- Closes the piston end of a 160 bar hydraulic cylinder and hinges it to a lever.
- Hinge: two lever plates, 42 mm apart and rounded at 27 mm about a 22 mm pin. Two bronze bushes, 22 x 25 x 15 mm, run on the pin.
- Barrel: 40 mm bore, 50 mm outside, its end 50 mm from the pin's centre.
- Oil comes through an M12 x 1.5 banjo fitting with 18 mm sealing washers, on the side, square to the pin.
- Forces: 20 kN pushing, 12.2 kN pulling, many times an hour.
- The hinge is greased through an M6 nipple that must be reachable from outside.
- Mud and rain.
- 400 a year.

Eye, end plug and oil port are one piece of S355 bar, so the seam to the barrel is its only weld that has to hold pressure. The bar is turned to 50 mm, the same as the barrel.

A round of that size won't enter the 42 mm gap, so two flats bring it to 40 mm. They run 46 mm past the pin, clear of the lever's rounded ends. The cross bore is 25 mm for the bushes, which carry 20 kN on 2 x 15 x 22 mm, or 30 MPa.

A spigot 39.9 mm in diameter and 3 mm long centres the barrel and backs the weld. The shoulder is bevelled 4 mm deep and 2.5 mm along, so that the weld melts through the last 1 mm to the spigot and joins the barrel's whole 5 mm wall. The 12.2 kN pull on 707 mm² then makes 17 MPa. A 2 mm chamfer would leave 3 mm of the wall unfused and put 40 MPa on 302 mm² of weld, where such an open root bears about 36 MPa for two million strokes. The barrel's end needs the same bevel, 4 mm deep and 2.5 mm along, which is asked of the barrel's designer. Between bevel and flats the bar's edge is only 1.5 mm thick, and the arc would melt it, so the flats are milled after welding. The port sits 33 mm from the pin, on a 22 mm spot face that seats the sealing washer, and an 8 mm drilling leads from it to the piston. The grease hole runs in from the tail.

The model, in OpenSCAD:

```openscad
// Cylinder base.

$fn = 96;

EYE_BORE = 25;
BANJO_PORT_D = 12;
BANJO_HOLE = [14, 17];
BARREL_D = 50;
EYE_W = 40;
BASE_TAIL = 21;
BASE_TAIL_CHAMFER = 7;
BASE_FLATS_TO = 46;
BASE_SHOULDER = 50;
BASE_SPIGOT = 3;
BASE_SPIGOT_D = 39.9;
BASE_PORT_Z = 33;
BASE_PORT_FACE = 22.5;
BASE_PORT_FACE_D = 22;
BASE_FEED_D = 8;
// the seam's bevel, inward and along: the weld melts through the last 1 to the spigot
WELD_PREP = 4;
WELD_PREP_L = 2.5;
FINE_PITCH = 1.5;
BOTTOM = BASE_SHOULDER + BASE_SPIGOT;
LEAD = 0.5;  // lead-in chamfer
eps = 0.01;

// A hole from the origin along +z, which ends in the drill's point.
module drilled(d, depth) {
    rotate_extrude()
        polygon([
            [0, -eps],
            [d / 2, -eps],
            [d / 2, depth],
            [0, depth + 0.18 * d]
        ]);
}

module tapped(d, pitch, thread, depth) {
    translate([0, 0, -eps])
        cylinder(d = d, h = thread + eps);
    drilled(d - pitch, depth);
}

module body() {
    rotate_extrude()
        polygon([
            [0, -BASE_TAIL],
            [BARREL_D / 2 - BASE_TAIL_CHAMFER, -BASE_TAIL],
            [BARREL_D / 2, -BASE_TAIL + BASE_TAIL_CHAMFER],
            [BARREL_D / 2, BASE_SHOULDER - WELD_PREP_L],
            [BARREL_D / 2 - WELD_PREP, BASE_SHOULDER],
            [BASE_SPIGOT_D / 2, BASE_SHOULDER],
            [BASE_SPIGOT_D / 2, BOTTOM - LEAD],
            [BASE_SPIGOT_D / 2 - LEAD, BOTTOM],
            [0, BOTTOM]
        ]);
}

difference() {
    body();

    // flats, milled after welding
    for (way = [1, -1])
        translate([0, way * (EYE_W / 2 + 5), (BASE_FLATS_TO - BASE_TAIL - eps) / 2])
            cube([BARREL_D + 2 * eps, 10, BASE_TAIL + BASE_FLATS_TO + eps], center = true);

    // eye
    rotate([90, 0, 0])
        cylinder(d = EYE_BORE, h = BARREL_D + 2, center = true);
    translate([0, 0, -BASE_TAIL])
        drilled(6, BASE_TAIL);

    // port, with its flat face
    translate([BASE_PORT_FACE, 0, BASE_PORT_Z]) {
        rotate([0, 90, 0])
            cylinder(d = BASE_PORT_FACE_D, h = 5);
        rotate([0, -90, 0])
            tapped(BANJO_PORT_D, FINE_PITCH, BANJO_HOLE[0], BASE_PORT_FACE + 3);
    }

    // feed
    translate([0, 0, BOTTOM])
        rotate([180, 0, 0])
            drilled(BASE_FEED_D, BOTTOM - BASE_PORT_Z);
}
```
